People load bags beside the tail roller of a belt table. The lower run of the belt moves onto this roller, and fingers must not be drawn in. Design the guard that fills the space inside the belt loop.

Sizes from the roller's axis and middle:
- The roller is 980 mm long and crowned: 108 mm in diameter over its middle half, tapering to 106.5 mm at its ends. The table falls 2° toward it; "level" here means along the belt, and "upright" square to it. The belt's inner faces run level, 54 mm above and below the axis.
- EN 619 allows at most 5 mm between guard and roller, and between guard and belt.
- Two arms, 502 mm left and right of the middle, offer upright faces 58 mm from the axis. Each has two M6 threads, 12 mm above and below axis height.
- Fixed side plates stand 516 mm from the middle.
- The guard must not touch the belt if someone leans on it lightly.
- 20 a year, used in dust.

I set the gaps at the nip to about 4 mm, which leaves at least 0.8 mm for sheet and assembly tolerances. A 3 mm S235 sheet, laser-cut and folded once, closes the space.

The upright wall is 100 mm high, from 50 mm above the axis to 50 mm below, so it stays 4 mm off both belt runs. Its foot turns in toward the roller along the lower run, where the nip is. The foot ends 33 mm from the upright plane through the axis and 47 mm below it. From the axis that is √(33² + 47²) = 57.4 mm, or 3.4 mm off the roller's middle.

At the roller's ends the crown takes 0.75 mm off the radius, so there the foot stands 4.2 mm off. A foot 1 mm shorter would keep 4 mm at the roller's middle, but stand 4.75 mm off at its ends. The 0.25 mm left would be too little for a folded edge.

The foot also stiffens the sheet. A push of 50 N at mid-span and axis height moves it by about 0.8 mm: 0.43 mm of bending, and 0.33 mm because the angle twists about its heel. At the top edge the same push gives about 1.8 mm, toward the roller. The foot then drops by only about 0.4 mm, so the belt stays clear.

The length is 1,024 mm, with 4 mm left to each side plate. Four 6.6 mm holes take the M6 screws. The guard is painted.

The part in CadQuery (millimetres):

```python
"""Nip guard."""

from math import sqrt
import cadquery as cq

CLEAR = {4: 4.5, 5: 5.5, 6: 6.6, 8: 9, 10: 11, 12: 13.5, 16: 18}
TABLE_TUBE = (50, 70, 3)
ROLLER_D, CROWN = 108, 1.5  # the crown is the taper of the diameter
TABLE_RAIL_X = 491
TABLE_OUTER_X = TABLE_RAIL_X + TABLE_TUBE[0] / 2
NIP_GAP, NIP_GUARD_T, NIP_GUARD_HOLES = 4, 3, 24  # the guard at the tail roller keeps within the 5 of EN 619 from roller and belt
NIP_ARM_X = 502

NIP_FACE, NIP_EDGE = ROLLER_D / 2 + NIP_GAP, ROLLER_D / 2 - NIP_GAP
NIP_HEEL = (-NIP_FACE - NIP_GUARD_T, -NIP_EDGE)
NIP_INSIDE = (-NIP_FACE, NIP_GUARD_T - NIP_EDGE)
NIP_TOE_X = -round(sqrt((NIP_FACE - CROWN / 2) ** 2 - (NIP_EDGE - NIP_GUARD_T) ** 2))  # the foot's reach suits the roller's ends, where the gap is widest


def make_nip_guard():
    """Drawn about the tail roller's axis, with z along it from the roller's middle, y up and the table toward -x: it stands between the belt's runs, and its foot fills the nip where the lower one runs on."""
    half_length = TABLE_OUTER_X - NIP_GAP
    guard = (
        cq.Workplane("XY")
        .workplane(offset=-half_length)
        .polyline([
            (NIP_HEEL[0], NIP_EDGE),
            NIP_HEEL,
            (NIP_TOE_X, NIP_HEEL[1]),
            (NIP_TOE_X, NIP_INSIDE[1]),
            NIP_INSIDE,
            (NIP_INSIDE[0], NIP_EDGE),
        ])
        .close()
        .extrude(2 * half_length)
    )
    guard = guard.edges(cq.selectors.NearestToPointSelector((*NIP_INSIDE, 0))).fillet(NIP_GUARD_T)
    guard = guard.edges(cq.selectors.NearestToPointSelector((*NIP_HEEL, 0))).fillet(2 * NIP_GUARD_T)
    screws = (
        cq.Workplane("YZ", origin=(-NIP_FACE + 1, 0, 0))
        .rarray(NIP_GUARD_HOLES, 2 * NIP_ARM_X, 2, 2)
        .circle(CLEAR[6] / 2)
        .extrude(-NIP_GUARD_T - 2)
    )
    return guard.cut(screws)


result = make_nip_guard()
```
